The output shaft of a toy's gearbox turns at 420 rpm. Its gear sits on a brass boss, and this piece keeps gear and boss in their place along the shaft.

- Shaft: steel hexagon, 3 mm over the corners.
- At 0 mm: the end of the boss, 5.6 mm across, turning with the shaft.
- At 5.8 mm: the fixed flange of a bearing, 5.5 mm across and 0.5 mm proud of the case wall. The piece mustn't rub on the wall.
- End play left over: 0.1 to 0.3 mm.
- Thrust: up to 2.5 N when the toy is laid on its side.
- Room: 9 mm round the shaft's axis.
- The builder, a child, slides it on by hand. The gearbox is see-through and greased.
- Quantity: 30,000 a year.

This is a distance piece under a light load, so I mould it in clear ABS, which suits a see-through gearbox. It is 5.6 mm long and leaves 0.2 mm of play.

The bore is round, 3.15 mm, and slips over the hexagon in any position. The body is 6 mm across and covers the whole end of the boss. Over the last millimetre it steps down to 5 mm, so that end lies wholly on the 5.5 mm flange and stays off the wall. At that end 2.5 N spreads over 12 mm², or 0.2 MPa, and the rim rubs at only 0.11 m/s.

The mould parts at the wide end, and 0.6° of draft on the body lets it draw. The wall of about 1.4 mm is thick enough for a child's fingers and cools quickly.

The model, in FreeCAD:

```python
"""Gear sleeve."""

import math
import FreeCAD as App
import Part
from FreeCAD import Vector

LEAST_DRAFT = 0.6
HEX_BORE = 3.15
BUSHING_D = 6.0
SLEEVE_LONG = 5.6

long = SLEEVE_LONG - 1
r = BUSHING_D / 2 - long * math.tan(math.radians(LEAST_DRAFT))

bushing = Part.makeCone(BUSHING_D / 2, r, long)
end = Part.makeCylinder(5 / 2, 1, Vector(0, 0, long))
bore = Part.makeCylinder(HEX_BORE / 2, SLEEVE_LONG)

result = bushing.fuse(end).cut(bore).removeSplitter()
Part.show(result)
```
